- Flank piece of a tabletop robot's body, between bottom shell and crown; 20 a year, one shape for left and right.
- Datum: body centre plane x 0, z 0 midway between the seams at z ±58.5, front toward −y.
- Body surface: arc R180 about x −110.7, y 3.
- Bottom shell and crown: 2 mm dowels, 8 long, at x 58, y −50.3; tabs 9 wide at x 47.5, z ±51.5, front face y −45.2, for 2.9 mm screws driven from the front.
- Front panel: edge at x 55, from y −54 to −50. The rim round it runs on into bottom shell and crown: it slopes from x 55.25, y −54 out to x 59.2, y −54.8.
- Shade: edge at y −27.5, with a 1.6 mm tongue reaching y −30.5, its outer face 2.65 inside the body surface. It slides in from above.
- A hand's squeeze brings up to 20 N inward on the tongue.
- A floor 2 mm thick lies on the lower seam behind y −32.
- Indoors, visible.

Twenty a year with a groove and inside ribs suits sintered PA12. The shape is symmetrical about z 0, so turning it over makes the other side.

The wall is 2.4 mm. The tongue runs in a 2.1 mm groove between this wall and a 1.6 mm lip, which leaves 0.25 mm on each face; the lip has a 0.8 mm lead-in. The squeeze pushes on the lip, so it stands on a rib 2 mm thick and about 11 deep. Four gussets brace that rib forward, two of them in line with the screws. Lip and rib stop at z ±55.5, 1 mm clear of the floor.

Pads 2.2 mm thick take the screws, whose heads lie behind the front panel. The dowels press 4 mm deep into 1.95 mm holes. A step 0.4 high and 0.8 deep at each end turns the seam into an even shadow line.

CAD program (CadQuery, mm):

```python
"""Side shell. Alike on both sides: z = 0 lies halfway between the seams."""

import math
import cadquery as cq

FACE_Y = -54
CORNER_X, CORNER_R = 15, 45  # the corner axes; radius at the face
APEX_Y, ARC_R = 3, 180
LOW_SEAM, HIGH_SEAM, REVEAL = 115, 232, 0.4
RIM_PROUD, RIM_BEVEL_W = 0.8, 4.2  # the rim round the front panel slopes inward
RIM_Y = FACE_Y - RIM_PROUD
SEAM_PIN_X, SEAM_PIN_Y, SEAM_PIN_L = 58, -50.3, 8  # a dowel across each seam
WALL, GAP = 2.4, 0.25  # shell wall, and play between printed pieces
FAR = 400  # reaches well past the skin
SHADE_Y = -27.5
TONGUE = 3
TONGUE_T = 1.6
TONGUE_LEAD = 0.8
BACKING = WALL + 2 * GAP + TONGUE_T  # from the skin to what catches the tongue from behind
LIP_T, STIFFENER_T, GUSSETS = 1.6, 2, 4  # the side shell's groove, and the ladder of ribs that carries it
BIG_CLEAR = 3.3
PIN_TIGHT = 1.95
PANEL_R, PANEL_T, PANEL_RIM = 40, 4, 4.5
PANEL_BACK = FACE_Y + PANEL_T
LEDGE_BACK = PANEL_BACK + WALL
TAB_X, TAB_Y, TAB_W, TAB_IN, PAD_T = 47.5, -45.2, 9, 7, 2.2  # tabs for the side shells
FLOOR_T = 2


def block(x0, x1, y0, y1, z0, z1):
    return cq.Workplane(origin=(x0, y0, z0)).box(x1 - x0, y1 - y0, z1 - z0, centered=False)


def pin_hole(diameter, depth):
    """A printed hole down from z = 0, with a lead-in."""
    outline = [(0, 0), (diameter / 2 + 0.3, 0), (diameter / 2, -0.3), (diameter / 2, -depth), (0, -depth)]
    return cq.Workplane("XZ").polyline(outline).close().revolve(360, (0, 0, 0), (0, 1, 0))


def skin_radius(y, inset=0):
    """From a corner axis to the skin, moved in by inset."""
    return CORNER_R - math.sqrt(ARC_R**2 - (APEX_Y - FACE_Y) ** 2) + math.sqrt((ARC_R - inset) ** 2 - (y - APEX_Y) ** 2)


def barrel(inset, front, reach):
    """The body beside a corner axis, from front back to the shade, its surface moved in by inset."""
    back = SHADE_Y - GAP
    middle = (front + back) / 2
    skin = lambda y: (CORNER_X + skin_radius(y, inset), y)
    return (
        cq.Workplane(origin=(0, 0, -reach))
        .moveTo(CORNER_X, front)
        .lineTo(*skin(front))
        .threePointArc(skin(middle), skin(back))
        .lineTo(CORNER_X, back)
        .close()
        .extrude(2 * reach)
    )


half = (HIGH_SEAM - LOW_SEAM) / 2
shell = (
    barrel(0, RIM_Y, half - REVEAL)
    .union(barrel(2 * REVEAL, FACE_Y + 2 * REVEAL, half))
    .cut(barrel(WALL, LEDGE_BACK, half))
)

tabs = (half - TAB_IN, TAB_IN - half)
for z in tabs:
    shell = shell.union(
        block(TAB_X - TAB_W / 2, CORNER_X + CORNER_R + 1, LEDGE_BACK, TAB_Y, z - TAB_IN, z + TAB_IN)
    )
shell = shell.cut(
    cq.Workplane("XZ", origin=(0, TAB_Y, 0))
    .pushPoints([(TAB_X, z) for z in tabs])
    .circle(BIG_CLEAR / 2)
    .extrude(PAD_T)
)

# Groove for the shade's tongue: a lip on a deep rib, with gussets that lead a grip to the pads and tabs
groove, inner, rail = SHADE_Y - TONGUE - GAP, TAB_X + TAB_W / 2 + GAP, half - FLOOR_T - 1
lip = (
    barrel(BACKING, groove, rail)
    .cut(barrel(BACKING + LIP_T, groove, rail))
    .edges(cq.selectors.RadiusNthSelector(-1))
    .chamfer(TONGUE_LEAD)
)
ladder = (
    cq.Workplane("XZ", origin=(inner, groove, 0))
    .rarray(1, 2 * (half - TAB_IN) / (GUSSETS - 1), 1, GUSSETS)
    .box(CORNER_R, STIFFENER_T, groove - TAB_Y, centered=(False, True, False))
    .union(block(inner, FAR, groove - STIFFENER_T, groove, -rail, rail))
    .intersect(barrel(WALL / 2, FACE_Y, half))
)
shell = shell.union(ladder).union(lip)

pin = pin_hole(PIN_TIGHT, SEAM_PIN_L / 2).translate((SEAM_PIN_X, SEAM_PIN_Y, half))
shell = shell.cut(pin).cut(pin.mirror("XY"))

# The sloping rim, the seat of the front panel and the opening behind it
panel_x = CORNER_X + PANEL_R + GAP
opening_x = CORNER_X + PANEL_R - PANEL_RIM + 0.5
opening = (
    cq.Workplane(origin=(0, 0, -half))
    .polyline(
        [
            (0, RIM_Y),
            (CORNER_X + PANEL_R + RIM_BEVEL_W, RIM_Y),
            (panel_x, FACE_Y),
            (panel_x, PANEL_BACK),
            (opening_x, PANEL_BACK),
            (opening_x, TAB_Y - PAD_T),
            (0, TAB_Y - PAD_T),
        ]
    )
    .close()
    .extrude(2 * half)
)

result = shell.cut(opening)
```
